A hand trainer stands on bent strip feet. At the elbow end, one foot slopes outward from a cross strip, and its end turns up beside the forearm. We need the piece that ties this end back to the top of the strip and covers its cut edge.

Take the rivet on the strip's top face as datum: u outward from the hand, x toward the elbow, z up. The strip is 14 mm wide, and the table lies at z = -37. The upturned end is 21 mm long. Its outer face starts at u = 27.5, x = 5, z = -31. Going up, it leans 2° toward the hand and 10° toward the fingertips. It takes two 3.2 mm blind rivets, 6 and 15.5 mm up; the datum rivet is 3.2 mm as well.

A forearm cuff needs the space inside u = 5 above z = 6. The foot carries up to 25 N. Indoor use, wiped clean; 20 a year.

The foot already has a load path of its own, so this piece can be light: a 14 mm strip of 1.5 mm 5052, as wide as the foot that it covers. If it took the whole 25 N alone, 27.5 mm out from the datum rivet, it would bear 25 × 27.5 / ((14 - 3.3) × 1.5² / 6) = 171 MPa at that rivet's hole, against a yield of 193.

It is laser-cut flat with its three rivet holes. The tab lies on the cross strip and runs 5.5 mm past its rivet. A tight bend of 1.5 mm inside radius then turns the strip up at about u = 12, well clear of the cuff.

The crown is formed round a mandrel at 5 mm inside radius, so the highest edge beside the arm is smooth. From there the strip comes down outside the upturned end and covers it. Its flats slant in x to follow the 10° lean without a twist at the rivets. No load sets the height of the crown, 27.5 mm above the strip.

The model, in build123d:

```python
"""Rear foot loop.

z = 0 is the underside of the cross strip, 2 below the brief's datum. y runs toward the hand, against the brief's u, and the datum
rivet is at y = -43.5; x is the brief's. In the functions below, u and v stand for this y and z. The toe is the foot's upturned end.
"""

from math import asin, atan2, cos, degrees, hypot, radians, sin, tan
from build123d import *

THIN, THICK = 1.5, 2  # 5052 sheet; inside bend radius = thickness, unless named
RIVET_HOLE = 3.3
FRAME_Z = 35  # from the table up to the cross strip's underside
STRIP_W = 14
REAR_X = 141
HEEL_R, LOOP_R = 4, 5  # the heel leaves room behind the toe's blind rivets
TOE_RIVETS = (6, 15.5)
SPLAY = 10  # degrees; the foot's heel is set toward the elbow
TAB_OVER = 5.5  # from a rivet to the end of its tab
REAR_FOOT = dict(x=REAR_X, rivet_y=-43.5, knee_y=-54.5, heel_y=-65, tab_y=-54.5, loop=(-64, 23), splay=-SPLAY, leg_y=45)


def polar(point, length, angle):
    return point[0] + length * cos(radians(angle)), point[1] + length * sin(radians(angle))


def straight(a, b):
    """Start, end and heading of the tangent from a to b. Each is a point (u, v) or a circle (u, v, r), with r > 0 in a left turn."""
    ra, rb = (c[2] if len(c) > 2 else 0 for c in (a, b))
    du, dv = b[0] - a[0], b[1] - a[1]
    heading = degrees(atan2(dv, du) - asin((rb - ra) / hypot(du, dv)))
    return polar(a, -ra, heading + 90), polar(b, -rb, heading + 90), heading


def turn(circle, before, after):
    return (after - before) % 360 if circle[2] > 0 else -((before - after) % 360)


def shifted(path, t, left=0):
    """A strip's path has its two ends and, for each bend, the centre and the inside radius: gives the line so far left of its middle."""
    bends = [(u, v, r + (t / 2 if r > 0 else -t / 2)) for u, v, r in path[1:-1]]
    middle = [path[0], *bends, path[-1]]
    first, last = straight(*middle[:2])[2], straight(*middle[-2:])[2]
    return [polar(path[0], left, first + 90), *((u, v, r - left) for u, v, r in bends), polar(path[-1], left, last + 90)]


def splayed_strip(t, path, offsets):
    """A strip bent about x, whose flats slant so that each end and bend lies at its own offset in x."""
    middle = shifted(path, t)
    flats = [straight(a, b) for a, b in zip(middle, middle[1:])]
    with BuildPart() as strip:
        for k, (start, end, heading) in enumerate(flats):
            a, b, along = Vector(offsets[k], *start), Vector(offsets[k + 1], *end), (0, *polar((0, 0), 1, heading))
            with BuildSketch(Plane(a, x_dir=(1, 0, 0), z_dir=along)):
                Rectangle(STRIP_W, t)
            extrude(amount=(b - a).length, dir=b - a)
            if k + 1 < len(flats):
                angle = turn(middle[k + 1], heading, flats[k + 1][2])
                with BuildSketch(Plane(b, x_dir=(1, 0, 0), z_dir=along)):
                    Rectangle(STRIP_W, t)
                revolve(axis=Axis((0, *middle[k + 1][:2]), (angle, 0, 0)), revolution_arc=abs(angle))
    return strip.part


def skid(foot):
    """The long outer side of a loop foot: a plane on its inner face at the heel, x across, y down along it; and its slant."""
    heel = (foot["heel_y"], HEEL_R + THICK - FRAME_Z, -HEEL_R - THICK)
    start, end, heading = straight(heel, (*foot["loop"], -LOOP_R))
    low, high = (z * tan(radians(foot["splay"])) for z in (heel[1], foot["loop"][1]))
    outward = (0, *polar((0, 0), 1, heading + 90))
    return Plane((low, *start), x_dir=(-1, 0, 0), z_dir=outward), (high - low) / hypot(end[0] - start[0], end[1] - start[1]), high


def on_skid(foot, along, out=0):
    plane, slant, _ = skid(foot)
    return Location(plane) * Pos(-slant * along, -along, out)


foot = REAR_FOOT

end = on_skid(foot, 0, THIN / 2).position
path = [(foot["rivet_y"] + TAB_OVER, THICK + THIN / 2), (foot["tab_y"], THICK + 2 * THIN, -THIN), (*foot["loop"], LOOP_R), (end.Y, end.Z)]
with BuildPart() as loop:
    add(splayed_strip(THIN, path, [0, 0, skid(foot)[2], end.X]))
    with Locations((0, foot["rivet_y"], THICK + THIN), *[on_skid(foot, along, THIN) for along in TOE_RIVETS]):
        Hole(RIVET_HOLE / 2, THIN)

result = loop.part
```
